Front closure of a 32 mm air cylinder, through which the piston rod slides. Distances run inward from the housing's front face.

- Housing: 34 mm seat to a step at 9.6 mm, then a 33.1 mm bore. A 1.5 mm circlip starts at 2 mm and needs 0.2 mm of float.
- A 3 mm air way opens in the bore wall from 11.5 to 14.5 mm and must stay free.
- The piston's bumper, 28 mm outside and 21 inside, lands at 15 mm. The 20.4 mm hub within it needs 1 mm of extra room.
- Piston rod: 15.96 mm, 500 mm/s. It runs in a pressed bush, 19 mm outside and 5 long, and a U-cup of 16 x 22 x 2.8 mm.
- O-ring to the housing: 31.5 x 1.5 mm.
- Pressure 1.0 MPa, proof 1.5 MPa. Yearly need: 2,000.

The bumper's landing face and the circlip fix the overall length at 11.3 mm. Only the first 5.9 mm fills the seat. Beyond the step I reduce the cover to a 29 mm nose, which leaves a ring 2 mm wide for air to flow from the drilling to the piston.

Bush and seal must share one axis with the outside, or the rod rubs on one side. Turning 6061-T6 bar does the rim, bush seat and seal groove in one chucking. The seal groove is 22 mm in diameter and 3.15 mm wide, behind a 1.2 mm land at the outer face. The bush lies inboard of it, under the 21 x 1 mm relief for the hub. Elsewhere the hole is 16.4 mm, so the rod touches only bush and seal.

CAD program (build123d, mm):

```python
"""Rod cover. The face under the retaining ring lies on z = 0; air flows round the nose on top."""

from build123d import *

ROD_D = 16  # piston rod
EDGE = 0.3  # broken edges
SEAT_D = 34  # H8, in the housing
RING_LAND = 2
ROD_SEAT_DEPTH = 9.6
RING_T = 1.5
COVER_D = SEAT_D - 0.06
COVER_FLOAT = 0.2  # between step and ring, so that the ring always springs home
COVER_FACE = RING_LAND + RING_T + COVER_FLOAT  # outer face, below the end of the body
HUB_ROOM_D, HUB_ROOM_DEPTH = 21, 1  # the bumper can give 1.7 before the piston's hub meets metal
STEP_EDGE = 0.2  # where the rod cover rests on its narrow step
GASKET_ID = 31.5
GASKET_GROOVE_W = 2
ROD_COVER_FLANGE = ROD_SEAT_DEPTH - COVER_FACE
ROD_COVER_L, ROD_COVER_NOSE_D, ROD_COVER_BORE = 11.3, 29, ROD_D + 0.4
ROD_SEAL_D = 22
ROD_SEAL_GROOVE_W = 3.15
ROD_SEAL_LAND = 1.2
ROD_BUSH_D = 19
ROD_BUSH_L = 5
ROD_BUSH_DEPTH = HUB_ROOM_DEPTH + ROD_BUSH_L
UP = (Align.CENTER, Align.CENTER, Align.MIN)
DOWN = (Align.CENTER, Align.CENTER, Align.MAX)


def turned_section(points):
    """A closed half section from (radius, z) corners, to revolve about Z."""
    with BuildSketch(Plane.XZ) as section:
        Polygon(*points, align=None)
    return section.sketch


def groove(root_d, outer_d, z, width):
    """The section of a ring groove that starts at z."""
    return turned_section([(root_d / 2, z), (outer_d / 2, z), (outer_d / 2, z + width), (root_d / 2, z + width)])


def rims(part, radius):
    """The circular edges of that radius."""
    return part.edges().filter_by(GeomType.CIRCLE).filter_by(lambda e: abs(e.radius - radius) < 1e-4)


with BuildPart() as cover:
    Cylinder(COVER_D / 2, ROD_COVER_FLANGE, align=UP)
    Cylinder(ROD_COVER_NOSE_D / 2, ROD_COVER_L, align=UP)
    with Locations((0, 0, ROD_COVER_L)):
        Cylinder(HUB_ROOM_D / 2, HUB_ROOM_DEPTH, align=DOWN, mode=Mode.SUBTRACT)
        CounterBoreHole(ROD_COVER_BORE / 2, ROD_BUSH_D / 2, ROD_BUSH_DEPTH)
    chamfer(rims(cover, COVER_D / 2).sort_by(Axis.Z)[-1], STEP_EDGE)
    chamfer([rims(cover, COVER_D / 2).sort_by(Axis.Z)[0], *[rims(cover, d / 2).sort_by(Axis.Z)[-1] for d in (ROD_COVER_NOSE_D, HUB_ROOM_D, ROD_BUSH_D)]], EDGE)
    revolve(groove(GASKET_ID, SEAT_D, (ROD_COVER_FLANGE - GASKET_GROOVE_W) / 2, GASKET_GROOVE_W), Axis.Z, mode=Mode.SUBTRACT)
    revolve(groove(ROD_D, ROD_SEAL_D, ROD_SEAL_LAND, ROD_SEAL_GROOVE_W), Axis.Z, mode=Mode.SUBTRACT)

result = cover.part
```
